The base of our palletizer is a channel folded from 6.35 mm steel, open downward. We need one cross member that serves at four places inside it.

Measure from the underside of the deck. The skirts are 537.3 mm apart inside, and the bends between deck and skirts have an inner radius of 8 mm. At both ends of the channel the member stands on a cross tube, whose top lies 98.4 mm below the deck. There it is flush with the channel's end, and so over the tube's outer edge, which is rounded to 9.5 mm. The other two stand under opposite walls of a 203 mm square column that carries the robot.

The robot's peak moment of 1.53 kN m acts on those two as a couple 197 mm apart. With the arm's weight, each takes up to 8.5 kN, spread over the column's width, and passes it to the skirts. Everything stays permanently joined. The hall is dry to damp. Quantity: 1600 a year.

The job is to carry 8.5 kN from the middle of the channel to its skirts, and to tie the deck to the cross tubes. A flat plate on edge does both, so I cut it by laser from 6.35 mm S235, the channel's own thickness, and weld it in.

It is 536.3 mm wide and 98.4 mm high, which all but fills the space between skirts, deck and the level of the cross tube's top. Over the tube's rounded edge a groove stays open, 0.5 mm high at the plate's inner face and 9.5 mm at its outer one. The weld fills it from outside, and takes about as much metal as a 6 mm fillet.

A folded channel can easily come out half a millimetre narrow, and a plate of the full 537.3 mm would then not go in. So I leave 0.5 mm of play at each side, which the welds bridge. The middle pair could have another height, but one shape for all four places saves a part number.

As a beam between the skirts, without help from the deck, it sees 4.25 kN x 218 mm = 926 N m. Its section modulus is 6.35 x 98.4²/6 = 10 250 mm³, so the stress is 90 MPa, well under the steel's 235.

The two upper corners have a radius of 8.5 mm. That clears the channel's 8 mm bends, so the top edge lies flat on the deck.

The model, in CadQuery:

```python
"""Bulkhead, lying flat: x runs across the channel from its middle, y up from the level of the cross tube's top to the underside of the deck at 98.4, z through the plate."""

import cadquery as cq

WIDTH = 550
DECK_Z = 200
PLATE_T = 6.35
PLATE_R = 8
SKIRT_PLAY = 0.5        # at each side, as a folded channel may come out narrow; the welds bridge it
CROSS = (203.2, 88.9, 4.76, 1030)      # cross tubes: width, height, wall, length

CROSS_TOP = PLATE_T + CROSS[1]

y, z = WIDTH / 2 - PLATE_T - SKIRT_PLAY, DECK_Z - PLATE_T - CROSS_TOP

result = (
    cq.Workplane("XY")
    .box(2 * y, z, PLATE_T, centered=(True, False, False))
    .edges("|Z")
    .edges(">Y")
    .fillet(PLATE_R + 0.5)
)
```
